At the elbow of a hand-held force-feedback arm, a fork 32 mm wide with 8 mm bores straddles an eye that swings 118 degrees on two bearings of 8 mm bore, with a 10 mm spacer between their inner rings. Each of the two joints, so two a year, needs a pin that carries up to 470 N across it, or 8.4 N m that twist the fork sideways against the eye, leaves no play, and can be taken out again. The eye is 20 mm wide with a 1 mm shim on either side, in a slot of 22.04 mm; on the far side there is a 2 mm thick washer and an M5 lock nut, and all weight here is felt by the hand.

A shouldered pin removes the play: its nut pulls the fork's cheeks in by the 0.04 mm of clearance, on to the shims and the bearings' inner rings, while the eye still turns freely.

For that, the 8 mm journal must not reach through the fork. I make it 31.5 mm long in the 32 mm width, so the washer bears on the cheek and not on the pin's shoulder. The journal is 7.99 mm across and pushes in by hand. A head 11 mm across and 2 mm thick holds the other side, and 10 mm of M5 thread takes washer and lock nut. With a plain round head, nothing would keep the pin from turning with the lock nut, which drags on the thread both going on and coming off. So the head has two flats for a spanner, 9 mm across, which leaves the 8 mm bore covered all round.

The pin is turned from 7075 because it moves with the hand, and steel would weigh nearly three times as much. It is strong enough: 235 N on each side, 6 mm from bearing to cheek, bends it with 1.4 N m, or 28 MPa, and the twist with 1.9 N m, or 37 MPa.

The model, in build123d:

```python
"""Elbow pin."""

from functools import cache
from build123d import *

BEARINGS = {684: (4, 9, 4), 688: (8, 16, 5), 698: (8, 19, 6), 6000: (10, 26, 8), 6001: (12, 28, 8), 6901: (12, 24, 6)}
PIN_THREAD = 10
ELBOW_PIN_HEAD = (11, 9, 2)  # diameter, width across the flats, thickness
EYE_BEARING = 688
FORK_W = 32


def outline(points, plane=Plane.XY):
    """A sketch through corners (u, v), or (u, v, radius) where they are rounded."""
    with BuildSketch(plane, mode=Mode.PRIVATE) as sketch:
        with BuildLine():
            Polyline(*[p[:2] for p in points], close=True)
        make_face()
        for u, v, r in (p for p in points if len(p) > 2):
            fillet(sketch.vertices().sort_by_distance((u, v, 0))[0], r)
    return sketch.sketch


def turned(points, axis=Axis.Z):
    """Revolves corners (radius, place along the axis)."""
    revolve(outline(points, Plane.XZ) if axis == Axis.Z else outline([(a, r) for r, a in points]), axis=axis)


def pin_end(r, journal):
    """The end of a journal, and the M5 thread beyond it."""
    end = journal + PIN_THREAD
    return [(r, journal - 0.3), (r - 0.3, journal), (2.5, journal), (2.5, end - 0.5), (2, end), (0, end)]


@cache
def make_elbow_pin():
    """Pushed through fork and eye; its nut draws the cheeks on to the inner rings."""
    r, (head, flats, t) = BEARINGS[EYE_BEARING][0] / 2 - 0.005, ELBOW_PIN_HEAD
    with BuildPart() as part:
        turned([(0, -t), (head / 2, -t), (head / 2, 0), (r, 0), *pin_end(r, FORK_W - 0.5)])
        with Locations(*[(0, e * (flats + head) / 2, -t / 2) for e in (-1, 1)]):
            Box(head, head, t, mode=Mode.SUBTRACT)  # flats for a spanner, against the drag of the lock nut
    return part.part


result = make_elbow_pin()
```
